- The tool half of a hand-operated changer: it locates the tool on the robot and passes air to it.
- Datum: its axis, with z = 0 on the tool's plate and z toward the robot.
- Plate: six M6 x 18 cap screws on a 150 mm circle, from 30 degrees, with 8.5 mm of each in the plate.
- A hardened locking ring, 130 mm outside, 104 mm inside and 3.6 mm thick, lies against the plate. Its six lugs reach in to 88 mm. The robot's disc enters through the body, which must stay open to 104 mm, and turns its teeth in under the lugs. The ring must be clamped without play. Two 6 x 16 mm dowels at (0, ±58.5) hold it and reach 5 mm into the plate.
- Robot's pins at radius 70, at 0 and 195 degrees, in bushes 12 mm outside and 10 mm long.
- Robot's air ports at radius 70, at 45, 60, 120, 135, 225, 240, 300 and 315 degrees, sealed by 6 x 2 mm O-rings. Each leads to a 1/8 inch fitting or plug at the side.
- Air at 6 bar, peaks of 8. Load 300 N and 40 N m.
- 60 a year.

The side fittings set the thickness. A 1/8 inch thread is 9.7 mm across, and in 16 mm of height it keeps 3.1 mm of metal above and below. The body is a ring, 168 mm outside and 104 mm inside, so it is turned from 6061 and then drilled and milled.

The locking ring's seat is 3.57 mm deep. The ring stands 0.03 mm proud, so the six screws nip it against the plate. Their heads sink into 11 mm counterbores and stay below the robot's face.

Each port is a 4 mm hole from the face that meets a 5 mm drilling from the rim. Its O-ring seat is 1.6 mm deep, which squeezes the 2 mm cord by 0.4 mm. The locating bushes are pressed into 11.98 mm holes, and the dowels into blind holes of 5.97 mm.

The part in CadQuery (millimetres):

```python
"""Changer body. The tool half of a hand-operated bayonet changer; z points to the robot"""

import math
import cadquery as cq

LEAD_IN = 0.5
CARBIDE, HSS = 140, 118  # drill points
CLEAR = {3: 3.4, 4: 4.5, 5: 5.5, 6: 6.6}
G18 = 9.728
G18_CORE = 8.8
G18_DEPTH = 7
BOLT_CIRCLE, BOLT_START = 150, 30
CHANGER_D, CHANGER_BORE, CHANGER_T, CHANGER_CBORE, CHANGER_GRIP = 168, 104, 16, 11, 9.5
RING_D = 130
RING_T = 3.6
RING_NIP = 0.03
DOWEL_PRESS = 5.97
DOWEL_CIRCLE = 117
DOWEL_START = 90
DOWEL_DEPTH = 12
LOCATOR_ANGLES = (0, 195)
LOCATOR_R = 70
LOCATOR_PRESS = 11.98
LOCATOR_DEPTH = 10.5
PORT_ANGLES = (45, 60, 120, 135, 225, 240, 300, 315)
PORT_R = 70
PORT_D = 4
PORT_SEAL_DEPTH = 1.6
PORT_SEAT, PORT_DRILL, PORT_CORE_L, RING_SEAT, CHANGER_EDGE = 9.8, 5, 9, RING_D + 0.2, 1
Z = cq.Vector(0, 0, 1)


def polar(radius, angle):
    return radius * math.cos(math.radians(angle)), radius * math.sin(math.radians(angle))


def hole(at, into, d, depth, lead=0, point=0):
    """The tool for a hole from a face: with a lead-in at its mouth, and flat or with a drill's point of that angle at its end."""
    at, into = cq.Vector(*at), cq.Vector(into)
    tool = cq.Workplane(obj=cq.Solid.makeCylinder(d / 2, depth, at, into))
    if lead:
        tool = tool.union(cq.Workplane(obj=cq.Solid.makeCone(d / 2 + lead, d / 2, lead, at, into)))
    if point:
        tip = d / 2 / math.tan(math.radians(point / 2))
        tool = tool.union(cq.Workplane(obj=cq.Solid.makeCone(d / 2, 0, tip, at + into * depth, into)))
    return tool


def ring_of(circle, count, start):
    return [polar(circle / 2, start + 360 * k / count) for k in range(count)]


CHANGER_SCREWS = ring_of(BOLT_CIRCLE, 6, BOLT_START)
DOWELS = ring_of(DOWEL_CIRCLE, 2, DOWEL_START)
LOCATORS = [polar(LOCATOR_R, angle) for angle in LOCATOR_ANGLES]
RING_SEAT_T = RING_T - RING_NIP

rim, bore, seat, c, e = CHANGER_D / 2, CHANGER_BORE / 2, RING_SEAT / 2, LEAD_IN, CHANGER_EDGE
part = (
    cq.Workplane("XZ")
    .polyline([(seat + c, 0), (rim - c, 0), (rim, c), (rim, CHANGER_T - e), (rim - e, CHANGER_T), (bore + e, CHANGER_T),
               (bore, CHANGER_T - e), (bore, RING_SEAT_T), (seat, RING_SEAT_T), (seat, c)])
    .close()
    .revolve(360, (0, 0, 0), (0, 1, 0))
    .copyWorkplane(cq.Workplane("XY", origin=(0, 0, CHANGER_T)))
    .pushPoints(CHANGER_SCREWS)
    .cboreHole(CLEAR[6], CHANGER_CBORE, CHANGER_T - CHANGER_GRIP)
)
for at in DOWELS:
    part = part.cut(hole((*at, RING_SEAT_T), Z, DOWEL_PRESS, DOWEL_DEPTH - RING_SEAT_T, c))
for at in LOCATORS:
    part = part.cut(hole((*at, CHANGER_T), -Z, LOCATOR_PRESS, LOCATOR_DEPTH, c))
for angle in PORT_ANGLES:
    face, mouth, inward = (*polar(PORT_R, angle), CHANGER_T), (*polar(rim, angle), CHANGER_T / 2), polar(-1, angle)
    part = (
        part.cut(hole(face, -Z, PORT_SEAT, PORT_SEAL_DEPTH))
        .cut(hole(face, -Z, PORT_D, CHANGER_T / 2, point=CARBIDE))
        .cut(hole(mouth, inward, G18, G18_DEPTH))
        .cut(hole(mouth, inward, G18_CORE, PORT_CORE_L, point=HSS))
        .cut(hole(mouth, inward, PORT_DRILL, rim - PORT_R + 1, point=HSS))
    )

result = part
```
